Needed: 4,000 shafts a year for a small drone motor that is dunked in seawater and not always rinsed.

Datum: the motor's mounting face, z toward the propeller.

- Two bearings with 3 mm bores, at z 0 to 4 and 5.5 to 9.5. The shaft must slide through them by hand.
- A 0.5 mm shim follows, up to z 10.
- An aluminium cap is fixed on the shaft for good. Its bore is 3.00 mm from z 10 to 12.2, then 1.5 mm to z 17. It may run 80 K hotter than at assembly.
- The propeller seats at z 17 and is centred by a hole 3.5 mm deep, 1.60 mm wide at its mouth and 1.54 mm at its bottom.
- An E-clip for a 2.3 mm groove, 0.6 thick, lies against the first bearing at z 0 and keeps the cap from dropping out.
- Below z 0 there is a hole in the frame, 7 mm wide and 3.5 deep.
- Thrust and motor torque pass through the cap, not the shaft.

Seawater sits in the bearings round this shaft, so it is titanium grade 2, which does not rust there. It is turned, and its fits are ground.

The journal is 2.99 mm and slides through both bearings. From z 10 the diameter grows to 3.02 mm for a press of 0.02 in the cap. Aluminium expands more than titanium: 80 K costs about 3 x 14 x 10⁻⁶ x 80 = 0.003 mm of that press. The seat is only 2.2 mm long, though, so a straight knurl of 1.58 mm bites into the 1.5 mm bore beyond it and holds the cap when hot and wet.

The end is a 1.48 mm pilot that stands 3 mm out of the cap and centres the propeller, 0.5 mm short of its hole's bottom.

At the other end the clip's groove is 0.65 mm wide, with another 0.65 mm of shaft behind it. The shaft stops at z -1.3, inside the frame's hole.

The model, in FreeCAD:

```python
"""Motor shaft. Slides through the bearings. Its full diameter is pressed into the cap's boss, and a straight knurl holds it there when hot and wet."""

import FreeCAD as App
import Part
from FreeCAD import Vector

TUBE_END = 9.5
BEARING_BORE = 3
PRESS, SLIP = 0.02, 0.01
JOURNAL_D = BEARING_BORE - SLIP
SHIM_T = 0.5
PROP_SEAT = 17
CAP_BOSS_END = TUBE_END + SHIM_T
SHAFT_END, SHAFT_SHOULDER, SHAFT_TIP, PILOT_D, KNURL_D = -1.3, 12.2, 20, 1.5, 1.58
CLIP_GROOVE = 2.3
CLIP_T = 0.6


def turned(profile):
    """A body of revolution about z from (radius, z) corners."""
    points = [Vector(r, 0, z) for r, z in profile]
    face = Part.Face(Part.makePolygon(points + points[:1]))
    return face.revolve(Vector(0, 0, 0), Vector(0, 0, 1), 360)


GROOVE_W = CLIP_T + 0.05

journal, seat, knurl, pilot, groove = JOURNAL_D / 2, (BEARING_BORE + PRESS) / 2, KNURL_D / 2, (PILOT_D - 2 * SLIP) / 2, CLIP_GROOVE / 2
shaft = turned([(0, SHAFT_END), (journal - 0.2, SHAFT_END), (journal, SHAFT_END + 0.2), (journal, -GROOVE_W), (groove, -GROOVE_W), (groove, 0), (journal, 0),
                (journal, CAP_BOSS_END), (seat, CAP_BOSS_END), (seat, SHAFT_SHOULDER - 0.2), (seat - 0.2, SHAFT_SHOULDER), (knurl, SHAFT_SHOULDER), (knurl, PROP_SEAT - 1.2), (pilot, PROP_SEAT - 1),
                (pilot, SHAFT_TIP - 0.2), (pilot - 0.2, SHAFT_TIP), (0, SHAFT_TIP)])

result = shaft
Part.show(result)
```
